An encoder's body is kept from turning by a thin spring plate, and this part ties that plate to the motor's frame while letting the encoder be rotated for timing. It sits in a round recess, 65 mm across and 1.5 mm deep, whose floor is the datum. The frame has three M3 threads in that floor at a radius of 28.5 mm, 120° apart. The spring plate lies 5 mm above the floor; its three lugs have M3 holes at the same radius, midway between the frame's threads, and take screws reaching 4.7 mm below the plate. Its moving arms extend to a radius of 22.5 mm and must touch nothing, and screw heads 2.1 mm high hang below it within a radius of 18.3 mm. Timing needs 15° either way. Run-out puts about 16 N on the plate. Build 1,500 a year.

A ring does both jobs: the recess centres it while it turns, and its height carries the spring plate. It is turned from thick 6061-T6 tube, which saves boring out a solid bar, then slotted and tapped.

The outside is 64.9 mm, so it turns in the recess with 0.1 mm of play. The 46 mm bore clears the plate's arms by 0.5 mm all round. A thickness of 5 mm brings the plate to its level, leaves 2.9 mm under the hanging screw heads and gives the lug screws 4.7 mm of thread.

Three curved slots, 3.4 mm wide, pass the clamping screws. Their centre lines span 40°, which gives 20° either way. The narrowest metal beside a slot is 2.25 mm, at the outside; 16 N hardly loads it. The three tapped holes lie midway between the slots.

The model, in build123d:

```python
"""Flexure ring."""

import math
from build123d import *

EDGE = 0.5
RING_D, RING_ID, RING_T, RING_SCREW_R, RING_SCREW_D, RING_SLOT_W, RING_SLOT_SPAN = 65, 46, 5, 28.5, 3, 3.4, 40
ARMS = 3
LUG_ANGLES = [360 / ARMS * k for k in range(ARMS)]
RING_CLAMP_ANGLES = [a + 180 / ARMS for a in LUG_ANGLES]


def polar(radius, degrees):
    return radius * math.cos(math.radians(degrees)), radius * math.sin(math.radians(degrees))


def chamfered(corners):
    """(diameter, z) corners of a turned outline; a third number breaks that corner."""
    out = []
    for k, (d, z, *size) in enumerate(corners):
        for other in (corners[k - 1], corners[(k + 1) % len(corners)]) if size else ():
            share = size[0] / math.hypot((other[0] - d) / 2, other[1] - z)
            out.append((d + (other[0] - d) * share, z + (other[1] - z) * share))
        out += [] if size else [(d, z)]
    return out


def half_section(corners, rounds=()):
    """The sketch that is revolved about Z; rounds are (diameter, z, radius) of corners to fillet."""
    with BuildSketch(Plane.XZ) as sketch:
        with BuildLine():
            Polyline([(d / 2, z) for d, z in chamfered(corners)], close=True)
        make_face()
        for d, z, radius in rounds:
            fillet(sketch.vertices().sort_by_distance((d / 2, z, 0))[0], radius)
    return sketch.sketch


def bush_outline(bore, outside, long):
    return [(bore, 0, EDGE), (outside, 0, EDGE), (outside, long, EDGE), (bore, long, EDGE)]


FLEXURE_LUGS = [polar(RING_SCREW_R, a) for a in LUG_ANGLES]
RING_OD = RING_D - 0.1

with BuildPart() as ring:
    revolve(half_section(bush_outline(RING_ID, RING_OD, RING_T)), Axis.Z)
    with BuildSketch():  # the slots let the commutation be set
        with PolarLocations(0, ARMS, RING_CLAMP_ANGLES[0]):
            SlotArc(Edge.make_circle(RING_SCREW_R, start_angle=-RING_SLOT_SPAN / 2, end_angle=RING_SLOT_SPAN / 2), RING_SLOT_W)
    extrude(amount=RING_T, mode=Mode.SUBTRACT)
    with Locations(*FLEXURE_LUGS):
        Hole(RING_SCREW_D / 2)

result = ring.part
```
